Both ends of a toothed belt meet at the carriage of a small gantry and must be held there. The datum is the middle of the carriage's guide block, at the underside of the flat plate that lies on it. The belt runs along x.

Given:
- Belt: 6 mm wide, 2 mm pitch, body 0.63 mm thick, teeth 0.75 mm high. Its back lies at y = -13, its teeth face the block, and its middle is 4.75 mm below the plate.
- The guide block's side is at y = -10.
- A moving bridge plate lies 10 mm below the datum.
- Two M3 screws come down through the plate at (±6, -16.6).

Wanted:
- Hold 40 N on either end without slip, with no loose clamp pieces.
- Let the fitter insert the belt by hand before the part goes up against the plate.
- 1,000 a year.

The belt drops edgewise into a toothed slot that is open at the top, and the plate above then closes it. No clamp is needed.

The slot is 0.8 mm wide for a 0.63 mm belt body. That leaves 0.17 mm of play, and a tooth 0.75 mm high cannot climb out of its groove. The grooves are a row of 1.3 mm holes at 2 mm pitch, drilled first; a thin cutter then slits along the row. Each belt end gets five whole grooves and a half one at the end face, so 40 N is at most 8 N a tooth. At 8 mm deep, the slot takes the belt with 0.25 mm under its lower edge.

The body is 9.525 mm square 6061-T6 bar, sawn to 22 mm. It hangs 0.4 mm beside the guide block and just under 0.5 mm above the bridge plate. Two M3 threads run right through, with 1.9 mm of metal between them and the slot.

The part in build123d (millimetres):

```python
"""Belt anchor. Hangs under the flat plate, beside the guide block. Both ends of the belt drop into its toothed slot, too narrow for a tooth to climb."""

from build123d import *

BAR = 9.525
BELT_PITCH = 2
BELT_BACK = 0.63
TOOTH_H = 0.75
GROOVE_W = 1.3
CROSS_RUN = 13  # from the middle of the guide block to the belt's back
ANCHOR_L, ANCHOR_BACK, ANCHOR_SCREWS = 22, -10.4, [(x, -16.6) for x in (-6, 6)]
BELT_SLOT, BELT_SLOT_DEPTH, LUG_FACE = 0.8, 8, BELT_BACK - CROSS_RUN
GRIP_TEETH = [way * BELT_PITCH * (k + 0.5) for k in range(6) for way in (-1, 1)]


def grip_grooves():
    return [(x, LUG_FACE + TOOTH_H + 0.05 - GROOVE_W / 2) for x in GRIP_TEETH]


with BuildPart() as anchor:
    with Locations((0, ANCHOR_BACK, 0)):
        Box(ANCHOR_L, BAR, BAR, align=(Align.CENTER, Align.MAX, Align.MAX))
    with BuildSketch():
        with Locations((0, LUG_FACE - BELT_SLOT / 2)):
            Rectangle(ANCHOR_L, BELT_SLOT)
        with Locations(*grip_grooves()):
            Circle(GROOVE_W / 2)
    extrude(amount=-BELT_SLOT_DEPTH, mode=Mode.SUBTRACT)
    with Locations(*ANCHOR_SCREWS):
        Hole(1.5)

result = anchor.part
```
